Four hinges on each folding drone, 200,000 a year in all, need a fixed track that holds the arm at both ends of a 125 degree swing. In the arm's root a 3 mm steel ball, 4.2 mm from the hinge axis, is pushed up with 14 N against this part. The part sits on a plastic pin that measures 4.2 mm there, and is kept from turning by a 1.8 mm peg 4.3 mm from the axis, opposite the middle of the swing. A plastic ring 1 mm wide, at the ball's radius, backs it 0.8 mm above the root, which must turn freely underneath. It may reach 6.5 mm from the axis at the peg and 5.6 mm along the track, but on the drone's outer side, 62.5 degrees round from the peg, the shell's wall stands 4.2 mm from the axis. At each end the arm must be pressed on its stop with at least 50 mN·m, since the rotor's reaction reaches 10.8. The hinge is greased and opened by hand.

The ball needs a hard, smooth track with a sharp drop at each end, and the gap allows less than 0.8 mm. A flat stamping in 301 spring steel, 0.7 mm thick, does this and leaves 0.1 mm over the root.

The track is a sector of 5.5 mm radius. Each of its edges is set in 1.05 mm from the ball's resting line. There the ball, 1.5 mm in radius, leans on the edge at 44 degrees and keeps pushing the arm against its stop: 14 N x 0.98 x 4.2 mm = 58 mN·m.

The 4.15 mm bore presses on the 4.2 mm pin, so the plate stays put while the hinge is assembled. A tail with a 1.9 mm hole goes over the peg and takes the turning load. The narrowest webs, round both holes, are about 0.85 mm, more than the sheet's thickness, so they pierce cleanly. Tumbling takes off the burr that the ball would otherwise meet.

The part in OpenSCAD (millimetres):

```openscad
// Detent plate. The ball rides on the sector, and drops past one of its edges at each stop. The tail lies along +x.

$fn = 96;

GAP = 0.1;
SWING = 125;
DETENT_EDGE = 1.05;
PLATE_T = 0.7;
PLATE_HUB = 2.95;
PLATE_R = 5.5;
PLATE_HOLE = 4.15;
PLATE_PEG = 1.8;
PEG_R = 4.3;
SIDES = [1, -1];

module sector() {
    difference() {
        circle(PLATE_R);
        for (s = SIDES)
            rotate(s * (180 - SWING / 2))
                translate([0, s * (DETENT_EDGE - PLATE_R)])
                    square([4 * PLATE_R, 2 * PLATE_R], center = true);
    }
}

module tail() {
    hull()
        for (x = [0, PEG_R])
            translate([x, 0])
                circle(PLATE_PEG);
}

module plate() {
    linear_extrude(PLATE_T)
        difference() {
            union() {
                sector();
                circle(PLATE_HUB);
                tail();
            }
            circle(PLATE_HOLE / 2);
            translate([PEG_R, 0])
                circle((PLATE_PEG + GAP) / 2);
        }
}

plate();
```
